- The shin bone of a walking robot, between the knee's and the ankle's servo.
- The servo axes are 142 mm apart. Servo cases and end fittings leave 86 mm between the fittings' faces.
- Each fitting has a spigot 20 mm long, 11.6 mm fore and aft and 16.6 mm across, to be bonded with 0.2 mm of epoxy all round.
- Each spigot has M3 threads on the leg's inner side, 4 and 16 mm from the fitting's face. The uppermost screw also holds a cable clip.
- A rubber pad 16 mm wide is glued to the back and needs a flat face.
- Loads: up to 15 N m fore and aft from the knee, and 170 N on the sole up to 31 mm off centre.
- Yearly need: 80.

The spigots with their epoxy ask for a 12 x 17 mm hole, which leaves the wall to choose. Box section of 15 x 20 mm with 1.5 mm walls in 6061-T6 is sawn to 86 mm, drilled in a jig and anodised black. Nothing has to be milled, as the epoxy takes up the tube's tolerance.

Fore and aft the section modulus, less the rounded corners, is about 402 mm³, so 15 N m gives 37 MPa. Sideways it is about 410 mm³ at a screw hole, where 170 x 0.031 = 5.3 N m adds about 13 MPa. The alloy yields at 240.

The four 3.4 mm holes are all in the inner side, in the middle of its width. There they lie on the neutral line of the larger bending, and one jig position drills them all. The corners' 2 mm radius leaves 16 mm of flat on the back for the pad.

The part in FreeCAD (millimetres):

```python
"""Shin strut."""

import FreeCAD as App
import Part
from FreeCAD import Vector

SHIN = 142                  # ankle to knee
LARGE_SIDE = 48
STRUT_W, STRUT_D, STRUT_WALL, STRUT_R = 20, 15, 1.5, 2
SHIN_PLATE = 4
STRUT_HOLES = (4, 16)
STRUT_L = SHIN - LARGE_SIDE - 2 * SHIN_PLATE
Y = Vector(0, 1, 0)
CLEARANCE = {2.2: 2.5, 2.5: 2.9, 3: 3.4, 4: 4.5, 5: 5.5}


def rounded_bar(width, depth, radius, length):
    """A bar along z, centred on the axis, with its long edges rounded."""
    bar = Part.makeBox(width, depth, length, Vector(-width / 2, -depth / 2, 0))
    return bar.makeFillet(radius, [e for e in bar.Edges if e.BoundBox.ZLength > length / 2])


outer = rounded_bar(STRUT_D, STRUT_W, STRUT_R, STRUT_L)
inner = rounded_bar(STRUT_D - 2 * STRUT_WALL, STRUT_W - 2 * STRUT_WALL, STRUT_R - STRUT_WALL, STRUT_L)
tube = outer.cut(inner)

screws = [(0, -STRUT_W / 2, z) for h in reversed(STRUT_HOLES) for z in (h, STRUT_L - h)]       # the top screw also holds the knee lead's clip
holes = [Part.makeCylinder(CLEARANCE[3] / 2, STRUT_WALL + 2, Vector(*p) - Y, Y) for p in screws]

result = tube.cut(holes)
Part.show(result)
```
